We need the front cross-piece for the hollow steel foot of a standing show figure. It closes the top of the foot's front opening and keeps the two side cheeks from racking.

Take the middle of the top plate's underside as datum. The cheeks' inner faces stand 86 mm to each side and are upright for 153 mm down; below that they splay out to 132 mm and run down to the sole, 289 mm below the datum. A cross tie lies 131 mm down, and the opening above it should stay as high as possible in the middle, so that the screws under the top plate can be seen and reached. The piece sits just behind the cheeks' front edges.

A push on the figure brings 250 N sideways at the top of each foot. Cheeks and top are mild steel, joined for good and painted. Dry halls. Two a year.

The piece has to be stiff at its ends and shallow in the middle. I cut it from 7.94 mm S235 plate by laser and weld it to both cheeks, which are the same steel.

It is 172 mm wide to fill the gap. Each end runs 55 mm down the cheek for a long weld, on a leg 18 mm wide at its foot. The legs slope in to a middle only 22 mm deep, which leaves about 109 mm of opening above the tie. The inner corners have a 15 mm radius.

If this piece alone stops the racking, 250 N acting 289 mm above the sole puts 250 × 289 / 2 = 36 N·m at each end. Even on the 22 mm depth, with 640 mm³ of section, that is 56 MPa. Mild steel carries it easily.

CAD program (FreeCAD, mm):

```python
"""Foot brow, drawn flat: y points up and z to the foot's front; the origin is the middle of the top edge, on the rear face."""

import FreeCAD as App
import Part
from FreeCAD import Vector

T8 = 7.94


def symmetric(half):
    """The whole outline from its half on +x."""
    return half + [(-x, y) for x, y in reversed(half) if x]


CHEEK_HIGH_X = 86
BROW_H = 55

points = symmetric([(CHEEK_HIGH_X, 0), (CHEEK_HIGH_X, -BROW_H), (CHEEK_HIGH_X - 18, -BROW_H), (CHEEK_HIGH_X - 36, -22)])
outline = Part.makePolygon([Vector(x, y, 0) for x, y in points + points[:1]])
part = Part.Face(outline).extrude(Vector(0, 0, T8))

# the two inner corners
corners = [
    e
    for e in part.Edges
    if abs(abs(e.CenterOfMass.x) - (CHEEK_HIGH_X - 36)) < 0.01
    and abs(e.CenterOfMass.y + 22) < 0.01
]
part = part.makeFillet(15, corners)

result = part
Part.show(result)
```
